Design the shaft that joins a reducer to an omnidirectional wheel; 48 a year. All positions run along the shaft from the wheel's middle, inward positive.

- Wheel hub: bore 45, from -60 to 10, keyway 14 wide. A washer on an M16 bolt clamps it from outside.
- Lip seal for a 50 mm shaft, 24 to 32.
- Two 30210 taper roller bearings, bore 50. Their inner rings end at 63.75 and begin at 138.25, wide ends toward each other, and turn against the load.
- Reducer: hollow output of 35, from 163 to 230, keyway 10 wide.

The wheel carries 9.5 kN, at a point that moves up to 43 to either side of its middle as each roller passes under it. Its rollers add 1.3 kN along the shaft at a radius of 190. Peak torque is 250 N m. Floor dust reaches the seal.

The worst bending is at the outer bearing's shoulder, with the load 43 mm outside the wheel's middle: 9.5 kN x 107 mm plus 1.3 kN x 190 mm gives about 1.26 kN m, or 103 MPa in a 50 mm shaft. It reverses with every turn, so I take 42CrMo4. A fatigue crack would start at the collar's inside corners if they were sharp, so both have a radius of 1 mm, which clears the bearings' 1.5 mm corners; the peak is then about 2.3 x 103 = 237 MPa. The inside corner at 10 takes 9.5 kN x 53 mm plus 1.3 kN x 190 mm, about 0.75 kN m, or 84 MPa in 45 mm. It has a radius of 0.3 mm, the most that the hub's 0.3 mm chamfer clears; the peak there is then about 3.1 x 84 = 260 MPa. Quenched and tempered, this steel bears about 300 MPa of reversing bending at this size, enough for either peak.

The diameters step 45, 50, 60, 50, 35 over a length of 283 mm. The 60 mm collar sets the bearings 74.5 mm apart. Both bearing seats are 0.04 mm oversize, because rings that turn against their load creep if loose. Hub and reducer seats are 0.03 mm under, so both slide on.

The outer end stops at -58, 2 mm inside the hub, so the washer clamps the hub against the step at 10 and not the shaft. The M16 hole there is 38 mm deep. Keyways take keys 56 and 50 mm long.

It is turned from both ends. The seal's track is induction hardened against dust, then ground with the four seats between centres so that all run true. The step at 10 has only a 0.3 mm chamfer, which leaves the hub its shoulder but would cut the seal's lip, so the seal goes on over a tapered sleeve. This slips onto the 45 mm seat up to the step, where it is 50.2 mm across, and the hub's key goes in afterwards.

CAD program (FreeCAD, mm):

```python
"""Axle."""

import FreeCAD as App
import Part
from FreeCAD import Vector

X = Vector(1, 0, 0)
Z = Vector(0, 0, 1)
HUB_BORE = 45
SHOULDER_BREAK = 0.3  # the seal passes this edge on a tapered sleeve
AXLE_STEPS = [(HUB_BORE, -58, 10), (50, 10, 63.75), (60, 63.75, 138.25), (50, 138.25, 163), (35, 163, 225)]  # diameter, from, to
BEARING_GRIP = 0.04
AXLE_FITS = (-0.03, BEARING_GRIP, 0, BEARING_GRIP, -0.03)
AXLE_CORNERS = [(AXLE_STEPS[1][1], SHOULDER_BREAK), (AXLE_STEPS[2][1], 1), (AXLE_STEPS[2][2], 1)]  # inside corners: place, radius; they clear the hub's chamfer and the bearings' corners
AXLE_KEYS = [(14, 9, 56, -24, HUB_BORE, 5.5), (10, 8, 50, 195, 35, 5)]  # DIN 6885: width, height, length, place, shaft, depth in the shaft
END_HOLE = 38


def turned(points, inside_corners=()):
    """A turned piece from its half section, as (radius, z). The inside corners to round are (z, corner's radius)."""
    outline = Part.makePolygon([Vector(r, 0, z) for r, z in [*points, points[0]]])
    piece = Part.Face(outline).revolve(Vector(0, 0, 0), Z, 360)
    for z, r in inside_corners:
        circles = [e for e in piece.Edges if type(e.Curve) is Part.Circle and abs(e.CenterOfMass.z - z) < 0.01]
        piece = piece.makeFillet(r, [min(circles, key=lambda e: e.Curve.Radius)])
    return piece


def keyway(width, length, depth, at, shaft_d):
    x, r = shaft_d / 2 - depth, width / 2
    low, high = at - length / 2, at + length / 2
    a, b = Vector(x, -r, low + r), Vector(x, -r, high - r)
    c, d = Vector(x, r, high - r), Vector(x, r, low + r)
    slot = Part.Wire([
        Part.LineSegment(a, b).toShape(),
        Part.Arc(b, Vector(x, 0, high), c).toShape(),
        Part.LineSegment(c, d).toShape(),
        Part.Arc(d, Vector(x, 0, low), a).toShape(),
    ])
    return Part.Face(slot).extrude(X * (2 * depth))


def axle_section():
    points = []
    for k, (d, a, b) in enumerate(AXLE_STEPS):
        r, lead_in = (d + AXLE_FITS[k]) / 2, SHOULDER_BREAK if k == 1 else 1
        points += [(r - lead_in, a), (r, a + lead_in), (r, b)] if k < 2 else [(r, a), (r, b)] if k == 2 else [(r, a), (r, b - 1), (r - 1, b)]
    return [(0, AXLE_STEPS[0][1]), *points, (0, AXLE_STEPS[-1][2])]


axle = turned(axle_section(), AXLE_CORNERS)
for width, _, length, at, d, depth in AXLE_KEYS:
    axle = axle.cut(keyway(width, length, depth, at, d))
axle = axle.cut(Part.makeCylinder(16 / 2, END_HOLE, Vector(0, 0, AXLE_STEPS[0][1])))

result = axle
Part.show(result)
```
